On top of an 18 mm disc magnet, this part turns the flux outward through the force coil of an analytical balance and into a steel pot of 26.4 mm bore. Heights count from the magnet's top face: the coil reaches from -1 to 5 mm on a former of 21 mm bore, which is closed above at 5.5 mm, and coil and former move up and down by 0.13 mm without ever touching the part. The coil's force must not depend on where it stands within that movement, the part has to sit centred on the magnet, the air is that of a room at 10 to 30 °C, and 3,000 are made a year.

The plate is a disc 20 mm across, which leaves 0.5 mm inside the coil's former. It is 5 mm thick and the coil is 6 mm high, so the coil overhangs it by 0.5 mm at each end. Over a movement of 0.13 mm the plate always faces winding along its whole edge, and the force hardly changes.

A recess 0.5 mm deep and 18.06 mm across fits over the magnet and centres the plate, with 0.03 mm all round for adhesive. The top then stands 4.5 mm above the magnet and 1 mm below the former's closed end.

Free-cutting steel 11SMnPb30 is soft magnetically and quick to turn. At the magnet's edge the flux passes π × 18 × 4.5 = 254 mm² of steel, the same area as the magnet's face, so even a 1.05 T magnet cannot drive it past 1.05 T. The disc is turned in two chuckings, tumbled and nickel-plated against rust.

CAD program (FreeCAD, mm):

```python
"""Pole plate, recess downward. Z = 0 is the rim's lower face, 0.5 mm below the magnet's top face."""

import FreeCAD as App
import Part
from FreeCAD import Vector

MAGNET_D = 18
POLE_D = 20
POLE_H = 5
RECESS = 0.5
BOND = 0.06

SEAT_R = (MAGNET_D + BOND) / 2

plate = Part.makeCylinder(POLE_D / 2, POLE_H)
seat = Part.makeCylinder(SEAT_R, RECESS)

result = plate.cut(seat)
Part.show(result)
```
